- Takes welding current from two fixed brushes into a turning steel faceplate.
- Current: 500 A in all.
- The brushes are copper-graphite, 25 mm square, centred 168 mm from the axis, and not turned to follow the radius. They are sprung and can run 3 to 8 mm off the faceplate's back.
- The faceplate's back is flat and zinc-plated, and can be tapped.
- Free space runs from 45 to 220 mm from the axis.
- Speed is about half a turn a minute, in both directions.
- The hall is dusty, and the brushes wear the surface slowly, so the part should be replaceable.
- 20 a year.

The part is a wearing track that must carry current with little loss, so I choose copper. A flat ring cut by laser needs no forming, and it stays bare on both faces for contact.

The brushes aren't turned with the radius, so their corners sweep from about 150 to 186 mm. The ring runs from 120 to 190 mm and holds them fully. Screws must stay off the track: six M6 sit at 131 mm, and their heads end at 138 mm, 12 mm inside it.

The ring is 5 mm thick. Countersunk heads go 3.4 mm deep, so metal remains under them. Even if all the current ran round the ring, 70 × 5 mm gives 500 / 350 = 1.4 A/mm², which stays cool. The screws press the ring on to the plated steel, and they let a worn ring be changed.

CAD program (FreeCAD, mm):

```python
"""Earth ring."""

import math

import FreeCAD as App
import Part
from FreeCAD import Vector

CLEAR = {3: 3.4, 4: 4.5, 6: 6.6, 8: 9, 10: 11, 12: 13.5, 16: 17.5}  # ISO 273 medium
SUNK_HEAD = 2.24  # ISO 10642: head over thread
EARTH_RING, EARTH_RING_PCD = (240, 380, 5), 262


def polar(radius, angle):
    return radius * math.cos(math.radians(angle)), radius * math.sin(math.radians(angle))


def around(diameter, count):
    return [polar(diameter / 2, 360 * k / count) for k in range(count)]


def sunk(size):
    """Sizes of a countersunk hole for ISO 10642."""
    return dict(radius=CLEAR[size] / 2, counter_sink_radius=SUNK_HEAD * size / 2, counter_sink_angle=90)


def on(points, z):
    return [Vector(x, y, z) for x, y in points]


EARTH_RING_SCREWS = around(EARTH_RING_PCD, 6)


def make_earth_ring():
    inner, outer, thickness = EARTH_RING
    ring = Part.makeCylinder(outer / 2, thickness)
    ring = ring.cut(Part.makeCylinder(inner / 2, thickness))

    screw = sunk(6)
    head_radius = screw["counter_sink_radius"]
    head_depth = head_radius / math.tan(math.radians(screw["counter_sink_angle"] / 2))
    down = Vector(0, 0, -1)
    for point in on(EARTH_RING_SCREWS, thickness):
        hole = Part.makeCylinder(screw["radius"], thickness, point, down)
        head = Part.makeCone(head_radius, 0, head_depth, point, down)
        ring = ring.cut(hole).cut(head)
    return ring.removeSplitter()


result = make_earth_ring()
Part.show(result)
```
